Camera leads hang free from a robot's wrist to a socket beside its turning column. The socket needs a boom, so that the leads swing clear of the machinery below, which reaches 845 mm from the column's upright axis. You design the part between its two end plates.

The column's pad is 268 mm from the axis, and the boom stands square on it. Both end plates are 6 mm thick and welded on, the foot 90 mm square, the tip 70. The tip's outer face should lie 1,100 to 1,300 mm from the axis. The socket's body, 43 mm across, reaches 25 mm behind that face, and a 12 mm cable runs back through the boom into the column.

Allow for a snagged lead that pulls sideways with 200 N. Ten a year, indoors.

The socket decides the bore. Its 43 mm body reaches 19 mm into the tube, so a 50 × 3 tube with a 44 mm bore is a close but free fit. That leaves 0.5 mm all round, and the seam inside a welded tube can stand higher, so it is ground flush for 25 mm at the tip's end before the plate is welded on. The cable then runs inside, protected over the whole length.

At 900 mm the tip's face lies 268 + 6 + 900 + 6 = 1,180 mm from the axis, 335 beyond the machinery.

A 200 N pull at the tip bends the root with about 182 N m. On 4,900 mm³ that is 37 MPa, and the tip gives about 2 mm. Mild steel S235 is ample, and it welds easily to the plates.

The tube is sawn square at both ends and has no holes. It is painted after welding.

The model, in OpenSCAD:

```openscad
// Boom tube.

$fn = 96;

BOOM_D = 50;
BOOM_WALL = 3;
BOOM_L = 900;

eps = 0.01;

// A sleeve from z0 to z1.
module rod(d, z0, z1, bore) {
    translate([0, 0, z0])
        difference() {
            cylinder(d = d, h = z1 - z0);
            translate([0, 0, -eps])
                cylinder(d = bore, h = z1 - z0 + 2 * eps);
        }
}

rod(BOOM_D, 0, BOOM_L, bore = BOOM_D - 2 * BOOM_WALL);
```
